Water full of glass grit leaves our grinder's tub through a 28 mm hole in its stainless deck. We need the pipe that takes it from there to the outside.

Measure from the hole's centre at the deck's underside. The end panel's inner face is 96 mm away and the panel is 2 mm thick. Its opening is 40 mm across, centred 128 mm below the deck's underside. A frame rail fills the first 40 mm below the deck, from 56 mm out to the panel. A weld-on tail for a 32 mm hose, itself 32 mm outside and 28 mm inside, must start just beyond the panel.

The flow is by gravity only, and grit must not settle. Nothing may leak onto the drives below. Sixty a year.

One bent tube does this without a joint inside the machine. It is 304, 32 x 2 mm, so its 28 mm bore continues both the deck's hole and the hose tail without a step where grit could lodge. It is welded to the deck and passivated.

The pipe drops 58 mm, turns through 85 degrees and runs on for 52 mm. Stopping 5 degrees short of square leaves a steady fall to the outlet. The bend's radius is 64 mm, twice the diameter, and it passes well under the rail.

The end stands 110 mm from the hole, 12 mm beyond the panel's outer face, which leaves room to weld the tail. The pipe passes slightly above the middle of the panel's opening, with about 1 mm left at the top. That is the tight spot, so the weld to the deck needs a jig.

CAD program (build123d, mm):

```python
"""Drain spigot."""

from functools import cache
from build123d import *

SHEET = 2
DRAIN_D = 32
DRAIN_DROP = 58
DRAIN_R = 64
DRAIN_BEND = 85
DRAIN_RUN = 52
DRAIN_BENT = Pos(0, DRAIN_R, -DRAIN_DROP) * Rot(DRAIN_BEND, 0, 0) * Pos(0, -DRAIN_R, 0)  # the pipe runs on along its -z
DRAIN_END = DRAIN_BENT * Pos(0, 0, -DRAIN_RUN)


@cache
def make_drain_spigot():
    with BuildPart() as spigot:
        with BuildLine():
            drop = Line((0, 0, 0), (0, 0, -DRAIN_DROP))
            TangentArc(drop @ 1, DRAIN_BENT.position, tangent=drop % 1)
            Line(DRAIN_BENT.position, DRAIN_END.position)
        with BuildSketch():
            Circle(DRAIN_D / 2)
            Circle(DRAIN_D / 2 - SHEET, mode=Mode.SUBTRACT)
        sweep()
    return spigot.part


result = make_drain_spigot()
```
